Amidships, an underwater vehicle is held together by two identical pieces, back to back at x = 0; z counts from the ground. The one drawn reaches forward from there, its twin aft, and each locates on a 90 mm hull at z 123.5. Past it run four 5 mm rods on radius 51.5, 30° above and below level, another 51.3 under the hull's axis, and a 12 × 10 rail with its underside at z 171, cross-bolted M3 at x 10. It holds 42.4 mm tubes at y ±66, z 47.5; skids at z 15, M4 at x 16; and a ballast plate at z 53.5, M3 at (16, ±26.5). On each side it takes half an upright thruster's foot: face at y ±60, 24 wide, z 95 to 146, with 2.9 mm screws whose heads sit at x 7.5, y ±65, z 101 and 143, leaning 30° away from mid-height and splayed 25° away from x = 0. Thrust is 36 N, up or down. An 8 mm plug, 18 long, must pass behind the foot. Two 3.4 mm leads of the thrusters' harness run lengthwise on each side of the rail, on radius 51.4 at 56° and 61.5° above level, and are laid in from above. Sea water; 100 a year.

So many seats at odd angles would need a costly mould, and 100 a year don't repay one. I print it solid in ASA, standing on the face at x = 0. The bores then stand upright, and legs and lugs carry weight and lift along the layers.

A ring of 111 mm, 20 long, slides on the hull with a bore of 90.6. Legs 11 mm wide run down to saddles 32 long, bored 42.8 for the lower tubes. Two walls carry the ballast plate.

The thruster's foot sits in a pocket 1.5 mm deep with 0.2 play, so its edge stops the foot if the slanting screws slip under thrust. Half of 36 N on 12 mm of edge, about 1 mm deep past the foot's chamfer, is 1.5 MPa. Behind the pocket an 8.6 mm way lets the plug through.

Skid and plate screws get metal inserts: M4 in the feet, M3 in bosses of 8 mm. Thruster screws cut their own thread, which will stand only so many changes.

CAD program (CadQuery, mm):

```python
"""Half frame."""

import math
import cadquery as cq

SIDES = (1, -1)  # port, starboard
CLEAR = {2: 2.4, 2.2: 2.6, 2.5: 2.9, 2.9: 3.4, 3: 3.4, 4: 4.5, 5: 5.5, 6: 6.6, 12: 13.5}
PILOT = {2.2: 1.8, 2.9: 2.3}  # thread-forming screws in printed plastic
PRINT_PLAY = 0.2
HULL_Z = 123.5
ROD_R = 51.5
ROD_ANGLES = (30, 150, 210, 330)
RING_R, RING_BORE_R = 55.5, 45.3
MID_X = 32
MID_RING_X = 20
POD_Y, POD_Z, SADDLE_R, SADDLE_BORE_R, SADDLE_EDGE_R, LEG_W = 66, 47.5, 24.7, 21.4, 1.5, 11
SKID_W = 22
SKID_H = 15
SKID_SCREWS = (16, 172)
INSERT_L = 8
BORE_LEAD_IN = 0.8
BRACKET_Y, BRACKET_T, BRACKET_Z, BRACKET_SCREWS = 26.5, 6, 53.5, (16, 185)
PLATE_INSERT, BRACKET_BOSS = (4, 6), (8, 11)  # hole and length of the plate's M3 inserts, diameter and height of their bosses
ROD_GROOVE = 5.6
KEEL_R = 51.3
KEEL_D = 5
GROOVE_R, GROOVE_ANGLES = 49.5, (46, 66)  # the thruster harness is laid in from above
WAY_Y = 54.2
WAY_H = 8.6
WAY_TOP = 15
UPRIGHT_MOUTH = 19
MOUTH_DEPTH = 18
RAIL_W, RAIL_H, RAIL_Z = 12, 10, 171
RAIL_BOLTS = (10, 185)
LUG_W = 20
LUG_L = 14
UPRIGHT_Y = 103.5
UPRIGHT_Z = 119
DUCT_HALF = 36.5
DUCT_R = 39.5
FOOT_X = 43.5
FOOT_W = 24
FOOT_Z = (-24, 27)
FOOT_POCKET = 1.5
FOOT_SCREW_X, FOOT_SCREW_Y, FOOT_SCREW_ZS, FOOT_SCREW_LEAN, FOOT_SCREW_SPLAY = 38.5, 7.5, (24, -18), 30, 25
TUBE_D = 42.4


def polar(r, angle):
    return r * math.cos(math.radians(angle)), r * math.sin(math.radians(angle))


def lengthwise(x, y=0, z=HULL_Z):
    """A workplane across the vehicle, with its normal along it."""
    return cq.Workplane("YZ", origin=(x, y, z))


def turn(axis, angle):
    return cq.Location(cq.Vector(0, 0, 0), cq.Vector(*axis), angle)


FOOT_SCREWS = [
    cq.Location(cq.Vector(FOOT_SCREW_X, s * FOOT_SCREW_Y, z))
    * turn((0, 0, 1), -s * FOOT_SCREW_SPLAY)
    * turn((0, 1, 0), -90 + math.copysign(FOOT_SCREW_LEAN, z))
    for z in FOOT_SCREW_ZS
    for s in SIDES
]
SADDLE_Z = POD_Z + SADDLE_BORE_R - TUBE_D / 2  # the lower tubes lie on the saddles' floors


def lead_groove(body, start, length):
    """Open upward, on both sides of the top rail."""
    groove = (
        lengthwise(start)
        .polyline([(0, 0), *(polar(2 * RING_R, a) for a in GROOVE_ANGLES)])
        .close()
        .extrude(length)
        .cut(lengthwise(start).circle(GROOVE_R).extrude(length))
    )
    return body.cut(groove).cut(groove.mirror("XZ"))


def lead_ins(body, ring_ends, saddle_ends):
    """Chamfers at the mouths of the hull's bore and of the saddles."""
    bores = [(ring_ends, 0, HULL_Z, RING_BORE_R), *((saddle_ends, s * POD_Y, SADDLE_Z, SADDLE_BORE_R) for s in SIDES)]
    for ends, y, z, r in bores:
        for x, way in zip(ends, (1, -1)):
            cone = cq.Solid.makeCone(
                r + BORE_LEAD_IN, r - BORE_LEAD_IN, 2 * BORE_LEAD_IN, cq.Vector(x, y, z), cq.Vector(way, 0, 0)
            )
            body = body.cut(cq.Workplane(obj=cone))
    return body


def saddle(start, end):
    """A saddle on its foot, rounded at the end away from where the half frames meet."""
    foot_top = POD_Z - math.sqrt(SADDLE_R**2 - (SKID_W / 2) ** 2)
    return (
        cq.Workplane("YZ", origin=(start, 0, 0))
        .moveTo(-SKID_W / 2, SKID_H)
        .lineTo(SKID_W / 2, SKID_H)
        .lineTo(SKID_W / 2, foot_top)
        .threePointArc((0, POD_Z + SADDLE_R), (-SKID_W / 2, foot_top))
        .close()
        .extrude(end - start)
        .faces(">X")
        .edges("not <Z")
        .fillet(SADDLE_EDGE_R)
        .cut(lengthwise(start, 0, SADDLE_Z).circle(SADDLE_BORE_R).extrude(end - start))
    )


def frame_section(ring, start, length):
    """A ring, or its lower part, with the legs down to the saddles and the walls that carry the ballast plate."""
    lean, leg = math.degrees(math.atan2(POD_Y, HULL_Z - POD_Z)), math.hypot(POD_Y, HULL_Z - POD_Z)
    leg_l = leg - SADDLE_BORE_R - 1
    wall_h = HULL_Z - BRACKET_Z - RING_BORE_R * 0.75
    section = ring
    for s in SIDES:
        section = section.union(
            lengthwise(start)
            .transformed(rotate=(0, 0, s * lean))
            .center(0, -leg_l / 2)
            .rect(LEG_W, leg_l)
            .extrude(length)
        )
        section = section.union(
            lengthwise(start, s * BRACKET_Y, BRACKET_Z + wall_h / 2).rect(BRACKET_T, wall_h).extrude(length)
        )
    return section


def frame_openings(body):
    """What runs through every frame: hull, tie rods, keel rod and top rail."""
    body = body.cut(lengthwise(0).circle(RING_BORE_R).extrude(MID_X))
    for a in ROD_ANGLES:
        body = body.cut(
            lengthwise(0)
            .transformed(rotate=(0, 0, a))
            .center(ROD_R + ROD_GROOVE / 2, 0)
            .slot2D(2 * ROD_GROOVE, ROD_GROOVE)
            .extrude(MID_X)
        )
    body = body.cut(lengthwise(0, 0, HULL_Z - KEEL_R).circle(KEEL_D / 2 + PRINT_PLAY).extrude(MID_X))
    return body.cut(
        cq.Workplane("XY", origin=(0, 0, RAIL_Z - PRINT_PLAY / 2))
        .box(MID_X, RAIL_W + PRINT_PLAY, 2 * RAIL_H, centered=(False, True, False))
    )


def frame_holes(body, bolt_x, skid_x, bracket_x):
    bolt_z = RAIL_Z + RAIL_H / 2
    body = body.cut(
        cq.Workplane("XZ", origin=(bolt_x, 0, bolt_z)).circle(CLEAR[3] / 2).extrude(LUG_W / 2, both=True)
    )
    for s in SIDES:
        body = body.cut(
            cq.Workplane("XZ", origin=(bolt_x, s * LUG_W / 2, bolt_z)).circle(9.5 / 2).extrude(-s * RING_R / 2)
        )
    feet = cq.Workplane("XY", origin=(0, 0, SKID_H)).pushPoints([(skid_x, s * POD_Y) for s in SIDES])
    body = body.cut(feet.circle(5 / 2).extrude(INSERT_L + 1.5))
    spots = [(bracket_x, s * BRACKET_Y) for s in SIDES]
    under = cq.Workplane("XY", origin=(0, 0, BRACKET_Z))
    body = body.union(under.pushPoints(spots).circle(BRACKET_BOSS[0] / 2).extrude(BRACKET_BOSS[1]))
    return body.cut(
        cq.Workplane("XY", origin=(0, 0, BRACKET_Z))
        .pushPoints(spots)
        .circle(PLATE_INSERT[0] / 2)
        .extrude(PLATE_INSERT[1] + 1.5)
    )


def thruster_seat(body, thruster, mouth):
    """Room for the duct, the pocket that locates its foot, the holes for its screws, and the mouth that takes its plug."""
    body = body.cut(cq.Workplane(thruster).cylinder(2 * DUCT_HALF + 2, DUCT_R + 1))
    body = body.cut(
        cq.Workplane(thruster)
        .transformed(offset=(FOOT_X - FOOT_X / 6, 0, sum(FOOT_Z) / 2))
        .box(FOOT_X / 3, FOOT_W + 2 * PRINT_PLAY, FOOT_Z[1] - FOOT_Z[0] + 2 * PRINT_PLAY)
    )
    body = body.cut(
        cq.Workplane(thruster)
        .transformed(offset=(FOOT_X - 1, 0, WAY_TOP - mouth[1]))
        .box(MOUTH_DEPTH, *mouth, centered=(False, True, False))
    )
    pilot = cq.Workplane("XY").circle(PILOT[2.9] / 2).extrude(-13.8).val()
    for screw in FOOT_SCREWS:
        body = body.cut(cq.Workplane(obj=pilot.moved(cq.Location(thruster) * screw)))
    return body


ring = lengthwise(0).circle(RING_R).extrude(MID_RING_X)
cradle = (
    lengthwise(MID_RING_X)
    .moveTo(-RING_R * 0.8, -RING_R * 0.6)
    .threePointArc((0, -RING_R), (RING_R * 0.8, -RING_R * 0.6))
    .close()
    .extrude(MID_X - MID_RING_X)
)

frame = frame_section(ring, 0, MID_RING_X).union(frame_section(cradle, MID_RING_X, MID_X - MID_RING_X))
for side in SIDES:
    frame = frame.union(saddle(0, MID_X).translate((0, side * POD_Y, 0)))
frame = frame.union(
    cq.Workplane("XY", origin=(0, 0, UPRIGHT_Z + sum(FOOT_Z) / 2))
    .box(
        MID_RING_X,
        2 * (UPRIGHT_Y - FOOT_X + FOOT_POCKET),
        FOOT_Z[1] - FOOT_Z[0] + 4,
        centered=(False, True, True),
    )
)
frame = frame.union(
    cq.Workplane("XY", origin=(RAIL_BOLTS[0], 0, RAIL_Z)).box(LUG_L, LUG_W, RAIL_H, centered=(True, True, False))
)
frame = frame_openings(frame)
for a in ROD_ANGLES[2:]:  # the lower rod grooves open downward
    y, z = polar(ROD_R + ROD_GROOVE, a)
    frame = frame.cut(
        cq.Workplane("XY", origin=(0, y, HULL_Z + z - ROD_GROOVE))
        .box(MID_RING_X, ROD_GROOVE + 1, ROD_GROOVE, centered=(False, True, False))
    )
frame = lead_ins(frame, (0, MID_RING_X), (0, MID_X))
frame = frame.cut(lengthwise(MID_RING_X).circle(RING_BORE_R + BORE_LEAD_IN).extrude(MID_X - MID_RING_X))
frame = lead_groove(frame, 0, MID_RING_X)
frame = frame_holes(frame, RAIL_BOLTS[0], SKID_SCREWS[0], BRACKET_SCREWS[0])
for side in SIDES:
    upright_thruster = cq.Plane(origin=(0, side * UPRIGHT_Y, UPRIGHT_Z), xDir=(0, -side, 0), normal=(0, 0, 1))
    frame = thruster_seat(frame, upright_thruster, (UPRIGHT_MOUTH, WAY_H))
frame = frame.cut(
    cq.Workplane("XY", origin=(0, 0, UPRIGHT_Z + WAY_TOP - WAY_H / 2))
    .box(MID_RING_X, 2 * WAY_Y, WAY_H, centered=(False, True, True))
)

result = frame
```
